Two chassis frames of a ball-shaped robot stand 46 mm apart, and this cross member ties them together at the tail. Measure from the ball's centre, x toward the tail, z up.

A 5 mm axle passes across at x 32, z −51. A 2.2 mm tapping screw comes through each frame at x 33, z −43.5. The member also holds the foot of a 3 mm ground guide rod, which stands upright at x 24, 19 mm to one side of the middle, with its lower end at z −54. A sliding carrier comes down that rod to z −47 and stops there. Its claws reach out to x 27.8, up to 13.3 mm either side of the middle. Two track motors, 16 mm across, lie crosswise above the member, with their axis at x 40.2, z −31.9.

Below lies another ball, 60 mm in radius, its centre 110 mm under ours. The module rocks up on its tail end when it drives off, by 46° about a line across at x 28.7, z −59.5, so keep the underside high. Fifty a year, used indoors.

Nothing here is highly loaded, but a rod, an axle and two screws meet at odd places in a small block. Sintered PA12 gives that shape directly; only the rod's seat is reamed.

The body is a bar 46 mm long and 12 mm wide with a 5.2 mm bore for the axle. Its underside is flat at z −54.5, only 0.9 mm below the bore, to leave room for rocking: at rest its inner edge stands 2.4 mm off the ball below, and at full tilt its rounded outer edge still clears the ball by 1.1 mm. The screws go into 1.7 mm pilot holes, 9 mm deep, in the taller part above the axle.

A foot grows from the inner side for the rod. Its top is at z −47, where the carrier stops, so the rod has 7 mm of seat, bored 2.95 mm for a press fit, with a lead-in. Two millimetres of nylon close the hole below. The foot reaches lower than the bar, to z −56, so its inner corner is cut away to stay 0.7 mm off the ball; rocking lifts that corner further off.

The part in build123d (millimetres):

```python
"""Tail bridge. Origin at the ball's centre, +x to the tail, +z up.

The same code also makes the bridge at the robot's nose, with +x to the nose; nose = False leaves out all that only that one has.
"""

import math
from build123d import *

spacing = 110  # between the centres of two docked shells
shell_r = 60
shell_wall = 1
inside_r = shell_r - shell_wall
nose_screws = [(18, -21), (18, -27), (12, -27.5)]  # y, z
shell_screw = (1.6, 8, 3)
idler_x = 32
idler_z = -51
take_up = (-0.5, 1.5)  # the nose axle slides so far along x, which takes up 3.6 mm of track
frame_y0 = 23
bond = 0.2
press = 0.05
axle_d = 5
nose_axle_d = 6
nose_r = 7
peg_at, peg_size = (33, -57.8), (2.5, 2)  # locates the nose bridge in each frame
nose_hole_d = 1.6
bridge_screw_at = (33, -43.5)
clear_r = shell_r + 0.7  # the chassis keeps this far from the neighbour's centre
stroke = 14
rod_at = (24, -19)
rod_d = 3
rod_z = -54
guide_z, guide_d = (-33, -6), 7
LOW = (Align.CENTER, Align.CENTER, Align.MIN)
HIGH = (Align.CENTER, Align.CENTER, Align.MAX)
DOWN = Rot(180, 0, 0)


def polar(r, angle, centre=(0, 0)):
    return (centre[0] + r * math.cos(math.radians(angle)), centre[1] + r * math.sin(math.radians(angle)))


def side(y):
    """The side view as a sketch plane (x, z) at y."""
    return Plane.XZ.offset(-y)


def on_y(at, y, way=1, turn=0):
    """A place in the side view at y, with its z axis along way * y and its x axis turned from +x toward +z."""
    c, s = polar(1, turn)
    return Location(Plane((at[0], y, at[1]), x_dir=(c, 0, s), z_dir=(0, way, 0)))


def radial(point, r, centre=(0, 0, 0)):
    """A place on a ball of radius r toward the point, with its z axis outward."""
    way = Vector(point).normalized()
    return Location(Plane(Vector(centre) + way * r, z_dir=way))


OUT = (0, 1, 0)
idlers = [(idler_x, idler_z), (-idler_x, idler_z)]
nose_screw_points = [(math.sqrt(shell_r**2 - y * y - z * z), s * y, z) for s in (1, -1) for y, z in nose_screws]


def lead_in(place, d, edge=0.3):
    """Chamfers the mouth of a bore that runs along the place's z axis, in the piece that is being built."""
    add(place * Solid.make_cone(d / 2 + edge, d / 2 - 0.7, edge + 0.7), mode=Mode.SUBTRACT)


def take_up_slot(d, s=1):
    """The room that a round of diameter d sweeps as it slides with the nose axle, in the side view; s = -1 mirrors it to the -x side."""
    with BuildSketch(mode=Mode.PRIVATE) as slot:
        with Locations((s * (idler_x + sum(take_up) / 2), idler_z)):
            SlotCenterToCenter(take_up[1] - take_up[0], d)
    return slot.sketch


keel = [(28.5, -54.5), (40.5, -54.5)]
nose = False

with BuildPart() as member:
    if nose:  # two horns rise inside the nose lobe and take its six screws
        with BuildSketch(side(8.5)):
            Polygon((33, -42), (39, -42), (40, -36), (58, -31), (58, -17), (47, -16), (33, -33), align=None)
        extrude(amount=13, dir=OUT)
        mirror(about=Plane.XZ)
        Sphere(inside_r, rotation=(0, 0, 180), mode=Mode.INTERSECT)
        with Locations(*[radial(p, shell_r) for p in nose_screw_points]):
            Cylinder(0.6, shell_screw[1] + 1, align=HIGH, mode=Mode.SUBTRACT)
    with BuildSketch(Plane.XZ) as section:
        Polygon((28.5, -40), *keel, (40.5, -50), (37, -40), align=None)
        fillet(section.vertices().group_by(Axis.X)[-1], 3)
    extrude(amount=frame_y0, both=True)
    with Locations((rod_at[0] + 1, rod_at[1], guide_z[0] - stroke)):
        Box(guide_d + 2, guide_d + 1, 9, align=HIGH)
        if nose:  # the foot reaches under the axle's channel
            Box(2 * guide_d, guide_d + 1, 11, align=HIGH)
    with Locations((0, 0, -spacing)):
        Sphere(clear_r, rotation=(0, 0, 180), mode=Mode.SUBTRACT)
    with Locations((*rod_at, guide_z[0] - stroke)):
        Cylinder((rod_d - press) / 2, guide_z[0] - stroke - rod_z, align=HIGH, mode=Mode.SUBTRACT)
    lead_in(Pos(*rod_at, guide_z[0] - stroke) * DOWN, rod_d)
    if nose:
        extrude(side(0) * take_up_slot(nose_axle_d + bond), amount=frame_y0, both=True, mode=Mode.SUBTRACT)
        with Locations((idler_x, rod_at[1] + (guide_d + 1) / 2, idler_z)):  # beside the foot the channel is open to the rear
            Box(2 * guide_d, 2 * frame_y0, nose_axle_d + bond, align=(Align.MAX, Align.MIN, Align.CENTER), mode=Mode.SUBTRACT)
        with Locations(Pos(idler_x, 0, idler_z) * Rot(Y=90)):
            Cylinder(nose_hole_d / 2, 2 * nose_r, align=LOW, mode=Mode.SUBTRACT)
        with Locations(*[on_y(peg_at, s * frame_y0, s) for s in (1, -1)]):
            Cone(peg_size[0] / 2, peg_size[0] / 2 - 0.2, peg_size[1], align=LOW)
    else:
        with Locations(on_y(idlers[0], 0)):
            Cylinder((axle_d + bond) / 2, 2 * frame_y0, mode=Mode.SUBTRACT)
    with Locations(*[on_y(bridge_screw_at, s * frame_y0, s) for s in (1, -1)]):
        Cylinder(0.85, 9, align=HIGH, mode=Mode.SUBTRACT)

result = member.part
```
